- The running ring of a toy kart's front wheel.
- The kart turns by its rear wheels alone, so the front wheels are dragged sideways over the floor. The pair carries 1.3 N, and the drive can push them sideways with about 0.5 N.
- Rim, in ABS, measured from the inner edge of the tyre's seat: 17.8 mm across there, growing to 18.0 at 5.1 mm and straight up to 8 mm. Then follows a flange 19.4 mm across, up to 9 mm.
- The axle is 11.5 mm above the floor; the arch has a radius of 12.7 mm.
- It must not come off when a child pulls at it or the kart falls 850 mm.
- 200,000 a year.

0.5 N over 1.3 N means that the friction must stay below about 0.4. Rubber is out. ABS on a smooth floor is near 0.3, and it bonds well to an ABS rim, so the tyre is a hard moulded ring that is glued on.

The outside is 23 mm across, as the axle's height asks, with a crown of 0.1 mm on the radius. It touches the floor near its middle and has less edge to catch when it slides. The crown also gives draft both ways from a parting at mid-width. Both outer corners are rounded by 0.8 mm.

The inside follows the rim with 0.04 mm of room all round for glue, and 0.1 to 0.2 mm round its flange. A step takes in the rim's flange, which stops the tyre on one side and leaves the outer faces level. About 2.5 mm of wall remains, and 1.5 mm over the flange.

The model, in CadQuery:

```python
"""Front tyre. z runs outward along the axle from the inner end of the rim's hub; the inner edge of the tyre's seat lies at z = 1.2."""

import cadquery as cq

GLUE_PLAY = 0.08
FRONT_D = 23
RIM_D = 18
RIM_W = 9
RIM_HUB = 1.2
RIM_FLANGE_D = 19.4

RIM_FACE = RIM_HUB + RIM_W
RIM_SEAT = RIM_FACE - 3.9  # from here to the flange neither rim nor tyre has draft


def tyre_seat(play):
    """The inside of a tyre, with a step for the rim's flange. play: the room for glue, on the diameter."""
    r = (RIM_D + play) / 2
    return [(RIM_FLANGE_D / 2 + 0.2, RIM_FACE), (RIM_FLANGE_D / 2 + 0.1, RIM_FACE - 1), (r, RIM_FACE - 1), (r, RIM_SEAT), (r - 0.1, RIM_HUB)]


def make_front_tyre():
    r = FRONT_D / 2
    return (
        cq.Workplane("XZ")
        .polyline([*tyre_seat(GLUE_PLAY), (r - 0.1, RIM_HUB), (r, RIM_HUB + RIM_W / 2), (r - 0.1, RIM_FACE)])
        .close()
        .revolve(360, (0, 0, 0), (0, 1, 0))
        .edges("%CIRCLE")
        .edges(cq.selectors.RadiusNthSelector(-2))  # both shoulders, just inside the largest diameter
        .fillet(0.8)
    )


result = make_front_tyre()
```
